- The rolling forearm of a small robot: it carries a tilting wrist between two prongs, and 4 kg beyond it.
- Datum: the roll reducer's output face, x forward along the roll axis.
- Behind: output spigot 54 mm, twelve M3 on a 40 circle, 3 mm dowel on that circle, hollow for cables. Peak 25 N m.
- Tilt axis: across, at x = 217. The wrist is 50 wide; from 36.5 off the axis it widens to a cup, 68 across. Its flange, as wide, ends 76 from the axis and tilts 135° either way. Peak 18 N m.
- Tilt reducer: flange 53 square, seat 35 from the middle; body 52, four M3 on a 59 circle.
- Opposite: a hollow stub, seat 35 from the middle; 33 mm pilot, four M3 on a 41 circle.
- Tilt motor: 40 square, 82 long, lying across, 136 behind the tilt axis, with a belt to the reducer.
- Two M5 air ports and an M10 x 0.75 socket on top, facing forward.
- Cables: a 22 mm sleeve, pressed into the rear web from inside, with a 27 mm collar; two clamps over the floor, each on a countersunk M5 from below, at x = 24, y = -13.5 and x = 101, y = -6.
- A lid on each side, on six M3.
- Room when folded: 106 wide, 70 above the axis; up to 48 above it, 122 wide, for the motor's end and the lids.
- 300 a year.

A motor lies across this link, and belt and cables run along it, so it is a box with open sides that ends in two prongs. It is sand cast in A356 round one core, with walls of 4 to 5 mm above and below. The sides are machined flat, 94 apart, to carry lids.

The rear web is machined to 7 mm, so a 12 mm M3 screw engages the reducer by 5. Those screws lie deep inside. A 47 mm hole in the wall between the prongs lets a driver reach all twelve, whose heads span 45.5.

That wall stands 87 behind the tilt axis. At full tilt the flange's corner comes back 78, which leaves 9.

Bosses inside the prongs carry the reducer and the stub, and end 2 mm from the wrist. Each prong has a channel 8.5 deep in its outer face: one for the belt, the other for the wrist's leads.

The ports sit on a hump that rises to 66, inside the 70 allowed.

The part in build123d (millimetres):

```python
"""Forearm. The origin lies on the elbow's axis, 78 behind the roll reducer's output face; x runs forward and z up.

J4 is the roll and J5 the tilt. The tilt reducer and its belt lie on the near side, at -y.
"""

import math
from collections import namedtuple
from functools import cache
from build123d import *

PITCH = {2: 0.4, 2.5: 0.45, 3: 0.5, 4: 0.7, 5: 0.8, 6: 1, 8: 1.25, 10: 1.5, 12: 1.75}  # ISO 261 coarse
CLEAR = {2: 2.4, 2.5: 2.9, 3: 3.4, 4: 4.5, 5: 5.5, 6: 6.6, 8: 9, 10: 11}  # ISO 273 medium
SUNK_HEAD = {3: (6.72, 2), 4: (8.96, 2.5), 5: (11.2, 3)}  # ISO 10642: head, key
LEAD_IN = 0.5  # chamfer at every seat, spigot and shaft end
STOCK = 1.5  # left on cast faces that are machined
PILOT = 2.5  # depth of the recess that centres a link on a reducer's output
DOWEL_SLOT = 1  # so much longer than wide
FLIP = Rot(180, 0, 0)


def polar(radius, angle):
    return radius * math.cos(math.radians(angle)), radius * math.sin(math.radians(angle))


def circle_of(at, pcd, count, start=0):
    """Places on a bolt circle round the z axis of at."""
    return [at * Pos(*polar(pcd / 2, start + 360 * k / count)) for k in range(count)]


def spots(at, points):
    return [at * Pos(*point) for point in points]


def corners(x, y):
    return [(x, y), (-x, y), (-x, -y), (x, -y)]


def mirrored(points):
    return [*points, *[(x, -y) for x, y in points if y]]


def facing(origin, way, x_dir):
    return Location(Plane(origin=origin, x_dir=x_dir, z_dir=way))


def near(y, x=0, z=0):
    return facing((x, -y, z), (0, -1, 0), (1, 0, 0))


def far(y, x=0, z=0):
    return facing((x, y, z), (0, 1, 0), (1, 0, 0))


def ahead(x, y=0, z=0):
    return facing((x, y, z), (1, 0, 0), (0, 1, 0))


def behind(x, y=0, z=0):
    return facing((x, y, z), (-1, 0, 0), (0, -1, 0))


def below(z, x=0, y=0):
    return Pos(x, y, z) * FLIP


def rod(at, d, z0, z1):
    return at * Solid.make_cylinder(d / 2, z1 - z0, Plane.XY.offset(z0))


def cone(at, d0, d1, z0, z1):
    return at * Solid.make_cone(d0 / 2, d1 / 2, z1 - z0, Plane.XY.offset(z0))


def brick(x0, x1, y0, y1, z0, z1):
    return Solid.make_box(x1 - x0, y1 - y0, z1 - z0, Plane(origin=(x0, y0, z0)))


def outline(circles, inset=0):
    """Arcs and straights, anticlockwise round circles (x, y, r); r < 0 is a hollow turn."""
    turns = [(Vector(x, y), r - inset) for x, y, r in circles]
    normals = [math.atan2((b - a).Y, (b - a).X) - math.acos((ra - rb) / (b - a).length) for (a, ra), (b, rb) in zip(turns, turns[1:] + turns[:1])]
    edges = []
    for k, (centre, r) in enumerate(turns):
        start, end = normals[k - 1], normals[k]
        sweep = (end - start) % math.tau if r > 0 else -((start - end) % math.tau)
        arc = [centre + Vector(math.cos(t), math.sin(t)) * r for t in (start, start + sweep / 2, end)]
        following, radius = turns[(k + 1) % len(turns)]
        edges += [Edge.make_three_point_arc(*arc), Edge.make_line(arc[2], following + Vector(math.cos(end), math.sin(end)) * radius)]
    return Wire(edges)


def rounded_box(x0, x1, y0, y1, r):
    return [(x1 - r, y0 + r, r), (x1 - r, y1 - r, r), (x0 + r, y1 - r, r), (x0 + r, y0 + r, r)]


def lofted(at, levels, ruled=True):
    """A loft along the z axis of at, through levels (z, circles, inset)."""
    return at * Solid.make_loft([Pos(0, 0, z) * outline(circles, inset) for z, circles, inset in levels], ruled=ruled)


def prism(at, circles, z0, z1, inset=0):
    return at * Solid.extrude(Face(Pos(0, 0, z0) * outline(circles, inset)), (0, 0, z1 - z0))


def across(circles, y0, y1, inset=0):
    """A link's side outline (x, z, r), drawn out from y0 to y1."""
    return prism(near(0), circles, -y1, -y0, inset)


def cut(*solids):
    add(list(solids), mode=Mode.SUBTRACT)


def grown(circles, by):
    return [(x, y, r + by) for x, y, r in circles]


Holes = namedtuple("Holes", "kind d depth places head cored pitch", defaults=(None, 0, None))


def tapped(size, depth, places):
    return Holes("tap", size, depth, places)


def tapped_through(size, wall, places, pitch=None):
    return Holes("tap through", size, wall, places, pitch=pitch)


def passing(size, wall, places, head=None):
    return Holes("drill", CLEAR[size], wall, places, head)


def seat(d, depth, at, cored=0):
    return Holes("seat", d, depth, [at], None, cored)


def recess(d, depth, at, cored=0):
    return Holes("recess", d, depth, [at], None, cored)


def pocket(circles, depth, at):
    return Holes("pocket", circles, depth, [at])


def dowel_slot(d, depth, at):
    """For a dowel that only clocks a piece: it fits across the slot, which lies along x and points at what locates the piece."""
    return pocket([(k * DOWEL_SLOT / 2, 0, d / 2) for k in (1, -1)], depth, at)


def flat(at):
    return Holes("flat", 0, 0, [at])


def zero_marks(*places):
    """Dimples on two links that stand in line when their joint is at zero; the encoders are set by them."""
    return Holes("drill", 2, 0.5, places)


def drill(table):
    """Cuts a piece's faces, seats and holes."""
    for kind, d, depth, places, head, *_ in table:
        if kind == "flat":
            split(bisect_by=Plane(places[0]), keep=Keep.BOTTOM)
        elif kind == "pocket":
            cut(prism(places[0], d, -depth, 1))
        else:
            cut(*[rod(at, d, -depth - ("through" in kind or kind == "drill"), 1) for at in places])
        if kind == "tap":
            cut(*[rod(at, d - PITCH[d], -depth - 2 * PITCH[d], -depth) for at in places])
        if kind == "seat":
            cut(*[cone(at, d, d + 2 * LEAD_IN, -LEAD_IN, 0) for at in places])
        if head:
            cut(*[rod(at, head[0], -head[1], 3) if head[1] else cone(at, d, head[0] + 0.4, (d - head[0]) / 2, 0.2) for at in places])


CLIP_LEG = 8
CLIPS = WRIST_CLIP, FORE_CLIP, SMALL_CLIP, MIDDLE_CLIP, UPPER_CLIP, SIDE_CLIP = 6, 11, 13, 14, 16, 18  # the leads fill two thirds or more of a clip on the arm, so it grips them
Standoff = namedtuple("Standoff", "size flats high stud thread")  # hexagon, male-female
CLAMP_POST = Standoff(5, 8, 40, 9, 10)
FORE_L = 295
Reducer = namedtuple("Reducer", "od flange pcd screws size body depth out length bore shaft out_d out_pcd out_screws out_size in_d in_pcd pin")
SIZE_17 = Reducer(84, 7, 74, 12, 3, 64, 28.5, 20, 56.5, 19, 24, 54, 40, 12, 3, 32, 25.5, 3)
PIN_L = 8  # the dowel that clocks a link on its output lies half in each


def output_circle(r, at):
    return circle_of(at, r.out_pcd, r.out_screws, 180 / r.out_screws)


def output_pin(r, at):
    return at * Pos(r.out_pcd / 2, 0)


def on_output(r, hub, web, cored=0, slotted=False):
    """A link's pilot, screw holes and dowel hole or slot; hub is the face that bears on the output."""
    dowel = dowel_slot(r.pin, PIN_L / 2 + 1, output_pin(r, hub)) if slotted else Holes("ream", r.pin, web + 1, [output_pin(r, hub)])
    return [seat(r.out_d, PILOT, hub * Pos(0, 0, PILOT), cored), passing(r.out_size, web, output_circle(r, hub)), dowel]


Short = namedtuple("Short", "od flats flange pcd screws size body out out_d out_pcd out_screws out_size stub pin")
SIZE_14 = Short(66, 53, 3, 59, 4, 3, 52, 21, 36, 24, 6, 3, 8, 3)


def short_circle(s, at=Pos()):
    return circle_of(at, s.pcd, s.screws, 180 / s.screws)


def short_flange(s, grow=0):
    """The square flange of size 14."""
    corner = math.sqrt((s.od / 2 - 6) ** 2 - (s.flats / 2 - 6) ** 2)
    half = [(s.flats / 2 - 6, corner), (corner, s.flats / 2 - 6)]
    return [(*tuple((Rot(0, 0, 90 * k) * Pos(x, y)).position)[:2], 6 + grow) for k in range(4) for x, y in half]


Frame = namedtuple("Frame", "w corner flange pilot pcd size screws shaft reach key brake encoder socket")
FRAME_40 = Frame(40, 3, 5, 30, 46, 4, 2, 8, 25, 3, 28, 19, 8)  # its plugs pass through the sleeve of J4
Tooth = namedtuple("Tooth", "pitch land back groove sunk tip aside high round root")
HTD_3M = Tooth(3, 0.381, 0.799, 1.9, 0.35, 0.3, 1.28, 1.17, 0.86, 0.27)
Belt = namedtuple("Belt", "tooth teeth width driven driving")
J5_BELT = Belt(HTD_3M, 116, 6, 30, 20)


def pitch_r(tooth, teeth):
    return teeth * tooth.pitch / math.tau


def centres(b):
    """The distance between the axes that the belt's length gives."""
    r1, r2 = pitch_r(b.tooth, b.driven), pitch_r(b.tooth, b.driving)
    c = b.teeth * b.tooth.pitch / 2
    for _ in range(20):
        a = math.asin((r1 - r2) / c)
        c = (b.teeth * b.tooth.pitch - r1 * (math.pi + 2 * a) - r2 * (math.pi - 2 * a)) / (2 * math.cos(a))
    return c


Drive = namedtuple("Drive", "unit belt plate motor rotor pinion")


def belt_drive(unit, low, belt, stand, hub_out=False, turn=0):
    """unit: the reducer's place, x toward the motor; low: the belt's middle on its z; stand: the motor's face on its z."""
    way = Pos() if stand < low else FLIP
    motor = unit * Pos(centres(belt), 0, stand) * way
    rotor = motor * Rot(0, 0, 180 / belt.driving * (belt.teeth % 2))
    return Drive(unit, unit * Pos(0, 0, low), motor, motor * Rot(0, 0, turn), rotor, rotor * Pos(0, 0, abs(stand - low)) * (FLIP if hub_out else Pos()))


MOTOR_TRAVEL = 4
Mount = namedtuple("Mount", "frame plan thick slots size")
MOUNT_40 = Mount(FRAME_40, rounded_box(-22, 22, -35, 35, 6), 4, corners(7, 30), 3)
Support = namedtuple("Support", "bore od width pilot flange flange_t pcd size way")
SMALL_SUPPORT = Support(30, 42, 7, 33, 49, 3, 41, 3, 22)
STUB_REACH = 10  # from a stub's flange to its bearing
USER_THREAD = 10
USER_PITCH = 0.75
J4_SEAT = 58
J4_MARK_Y = -34
J4_OUT = J4_SEAT + SIZE_17.out
J4_HUB = behind(J4_OUT)
FORE_REAR, FORE_WEB, FORE_HALF, FORE_HIGH, FORE_CROTCH = J4_OUT - PILOT, 85, 47, 51, 208
FORE_ROOM = FORE_WEB + STOCK  # the web is cast so thick, and milled flat under the screws of J4 and the sleeve's collar
PRONG_IN, BOSS_IN, BOSS_R, CHANNEL_FLOOR, WRIST_HALF = 35, 27, 36, 38.5, 25
FORE_CORNER, CUP_ROOM, RELIEF_FROM = 14, 36, 21  # the rear corners pass the upper arm as J4 rolls; the prongs stand back from the wrist's cup
FORE_NOSE = [(200, 10 - FORE_HIGH, 10), (270, -126, -90), (FORE_L, 0, 37), (270, 126, -90), (200, FORE_HIGH - 10, 10)]
FORE_PLAN = [*FORE_NOSE, *[(FORE_REAR - 2 + FORE_CORNER, k * (FORE_HIGH - FORE_CORNER), FORE_CORNER) for k in (1, -1)]]
FORE_SCREWS = mirrored([(FORE_L + 32, 0), (FORE_L - 10, 31), (FORE_CROTCH + 1, 42), (81, 0)])
HUMP_FRONT, HUMP_HALF, HUMP_TOP, PORTS_Z = 112, 24, 66, 59
HUMP_PLAN = [(HUMP_FRONT - 2, 45, 3), (HUMP_FRONT - 2, HUMP_TOP - 3, 3), (96, HUMP_TOP - 12, 12), (FORE_REAR + 4, 47, 3)]
TOOL_AIR, TOOL_USER = [ahead(HUMP_FRONT, y, PORTS_Z) for y in (-14.5, 14.5)], ahead(HUMP_FRONT, 0, PORTS_Z)
J5_OUT, J5_BELT_Y, J5_MOTOR_Y = 17, 42.5, 28
J5_FACE = J5_OUT + SIZE_14.out
J5 = belt_drive(Pos(FORE_L, 0) * Rot(0, 180, 0) * far(-J5_FACE), J5_FACE - J5_BELT_Y, J5_BELT, J5_FACE - J5_MOTOR_Y, hub_out=True)
J5_FLANGE, J5_STUB = J5.unit * below(SIZE_14.flange), far(WRIST_HALF + STUB_REACH, FORE_L)
CHANNEL = rounded_box(180, FORE_L, -18, 18, 8)  # for the belt and the leads
ACCESS, ACCESS_D = ahead(FORE_CROTCH), 47  # a driver reaches the screws of J4 through here
FORE_WALL = 4
FORE_CLAMP = Pos(102, -FORE_CLIP / 2 - CLIP_LEG, FORE_WALL - FORE_HIGH + CLAMP_POST.high) * Rot(0, 0, 180)  # on a post; it keeps the twist of J4 off the plugs and barbs
POST_SCREW = FORE_CLAMP * below(-CLAMP_POST.high - FORE_WALL - 1)
WRIST_CLAMP = Pos(179, -6, FORE_WALL - FORE_HIGH) * Rot(0, 0, 90)  # keeps the twist of J5 off the couplers
CLIP_SCREW = WRIST_CLAMP * below(-FORE_WALL - 1)
FOREARM_HOLES = [
    flat(near(FORE_HALF)),
    pocket(CHANNEL, FORE_HALF - CHANNEL_FLOOR, near(FORE_HALF)),
    pocket(short_flange(SIZE_14, 0.5), FORE_HALF - PRONG_IN, near(FORE_HALF, FORE_L)),
    seat(SIZE_14.body, PRONG_IN - BOSS_IN + 1, J5_FLANGE, SIZE_14.body - 4),
    tapped_through(3, PRONG_IN - BOSS_IN, short_circle(SIZE_14, J5_FLANGE)),
    pocket(grown(MOUNT_40.plan, MOTOR_TRAVEL / 2), 3, J5.plate * Pos(0, 0, 3)),
    tapped(3, 7, spots(J5.plate, MOUNT_40.slots)),
    tapped(3, 7, spots(near(FORE_HALF), FORE_SCREWS)),
    flat(far(FORE_HALF)),
    pocket(rounded_box(FORE_WEB, FORE_WEB + 22, -35, 35, 10.5), FORE_HALF + SIZE_17.out_pcd / 2 + 4, far(FORE_HALF)),
    recess(SMALL_SUPPORT.flange + 2, FORE_HALF - PRONG_IN, far(FORE_HALF, FORE_L), SMALL_SUPPORT.flange - 2),
    seat(SMALL_SUPPORT.pilot, PRONG_IN - BOSS_IN + 1, J5_STUB, SMALL_SUPPORT.pilot - 4),
    tapped_through(3, PRONG_IN - BOSS_IN, circle_of(J5_STUB, SMALL_SUPPORT.pcd, 4, 45)),
    tapped(3, 7, spots(far(FORE_HALF), FORE_SCREWS)),
    flat(behind(FORE_REAR)),
    *on_output(SIZE_17, J4_HUB, FORE_WEB - J4_OUT),
    recess(SIZE_17.shaft + 2, 2, behind(J4_OUT)),
    seat(SIZE_17.shaft - 2, 7, behind(J4_OUT + 2)),
    pocket(rounded_box(HUMP_FRONT, HUMP_FRONT + 14, -HUMP_HALF - 7, HUMP_HALF + 7, 6.5), HUMP_TOP - FORE_HIGH - 1.3, Pos(0, 0, HUMP_TOP)),
    tapped_through(5, 6, TOOL_AIR),
    tapped_through(USER_THREAD, 6, [TOOL_USER], USER_PITCH),
    passing(5, FORE_WALL + 1, [POST_SCREW, CLIP_SCREW], (SUNK_HEAD[5][0], 0)),
    zero_marks(Pos(FORE_WEB + 3, J4_MARK_Y, FORE_HIGH + 0.3), Pos(FORE_L, -BOSS_IN - 3.5, BOSS_R - 1)),  # of J4 and J5
]


@cache
def forearm_outside():
    with BuildPart() as forearm:
        add(lofted(near(0), [(y, FORE_PLAN, inset) for y, inset in ((-FORE_HALF - STOCK, 0), (0, -1.1), (FORE_HALF + STOCK, 0))]))
        add(lofted(near(0), [(y, HUMP_PLAN, inset) for y, inset in ((-HUMP_HALF, 2), (2 - HUMP_HALF, 0.5), (0, 0), (HUMP_HALF - 2, 0.5), (HUMP_HALF, 2))]))
    return forearm.part


@cache
def forearm_room():
    with BuildPart() as room:
        add(across(rounded_box(FORE_ROOM, FORE_CROTCH - 5, FORE_WALL - FORE_HIGH, FORE_HIGH - FORE_WALL, 10), -40, 40))
        add([across(rounded_box(FORE_ROOM, FORE_CROTCH - 11, -39, 39, 8), -52, 52), across([(HUMP_FRONT - 9, 40, 3), (HUMP_FRONT - 9, HUMP_TOP - 6.5, 3), (96, HUMP_TOP - 12, 8.5), (FORE_ROOM + 3, 40, 3)], -20, 20)])
        cut(*[prism(J5.plate, rounded_box(-13, 13, *z, 3), -11, STOCK) for z in ((25, 60), (-60, -25))])  # lugs for the motor plate
        add(rod(ACCESS, ACCESS_D, -10, 5))
        fork = brick(FORE_CROTCH, FORE_L + 60, -PRONG_IN, PRONG_IN, -70, 70) + [brick(FORE_CROTCH, FORE_L + 60, -CUP_ROOM, CUP_ROOM, *z) for z in ((RELIEF_FROM, 70), (-70, -RELIEF_FROM))]
        add(fork - [rod(side(0, FORE_L), 2 * BOSS_R - 2, BOSS_IN, 40) for side in (near, far)])
        add([prism(near(0), CHANNEL, CHANNEL_FLOOR + STOCK, 52, STOCK), prism(far(0), CHANNEL, CHANNEL_FLOOR, 52)])
        add([rod(J5_FLANGE, SIZE_14.body - 4, -15, 17), rod(J5_STUB, SMALL_SUPPORT.pilot - 4, -15, 5), rod(J5_STUB, SMALL_SUPPORT.flange - 2, STOCK, 17)])
    return room.part


outside = forearm_outside()
room = forearm_room()
table = FOREARM_HOLES

with BuildPart() as link:
    add(outside)
    cut(room)
    drill(table)

result = link.part
```
